This part holds a 0.2 kg rotary encoder over the end of a swivel's shaft, standing on the flat top of a brake 200 mm across. With angles taken round the shaft axis, the brake's three M8 screws pass through the part on a 170 mm circle at 60°, 180° and 300°, while a terminal box, 30 mm radially by 26 mm and 18 mm high, stands on the same face, centred 88 mm out at 8°. The encoder's spring tether, a thin disc 66 mm across, lies on top and takes three M3 screws on a 58 mm circle at 0°, 120° and 240°; inside 50 mm it must be free to flex. Sixty a year, for dry rooms.

The load is tiny, so the terminal box decides the shape. A round plate out to the M8 screws would run into it. A triangle with a corner at each screw has its straight edge only 52.5 mm from the axis, about 18 mm clear of the box.

The corners are rounded at 10 mm about the screw centres, which leaves 5.5 mm of metal round each 9 mm hole and a full seat for the screw head. A 50 mm hole in the middle lets the tether flex and the shaft pass, and still supports the tether's rim.

I use 6 mm 5052 sheet: it is flat as bought, and gives the M3 threads two diameters of length. The outline and the larger holes are laser-cut. The three small holes, whose 2.5 mm core is too narrow to laser cleanly through 6 mm, are drilled and tapped, so no milling is needed. Black paint finishes it.

The part in CadQuery (millimetres):

```python
"""Encoder bridge."""

import math
import cadquery as cq

BRAKE_PCD = 170
BRIDGE_T = 6
ENCODER_D = 50
ENCODER_PCD = 58
CLEAR = {3: 3.4, 4: 4.5, 5: 5.5, 6: 6.6, 8: 9, 10: 11, 12: 13.5, 14: 15.5, 16: 17.5}


def polar(r, angle):
    return r * math.cos(math.radians(angle)), r * math.sin(math.radians(angle))


def around(d, count, start=0):
    return [polar(d / 2, start + 360 * k / count) for k in range(count)]


BRAKE_SCREWS = around(BRAKE_PCD, 3, 60)
ENCODER_SCREWS = around(ENCODER_PCD, 3)

result = (
    cq.Workplane("XY")
    .polyline(around(BRAKE_PCD + 40, 3, 60))
    .close()
    .extrude(BRIDGE_T)
    .edges("|Z")
    .fillet(10)
    .faces(">Z")
    .workplane(origin=(0, 0, 0))
    .hole(ENCODER_D)
    .pushPoints(BRAKE_SCREWS)
    .hole(CLEAR[8])
    .pushPoints(ENCODER_SCREWS)
    .hole(3)
)
```
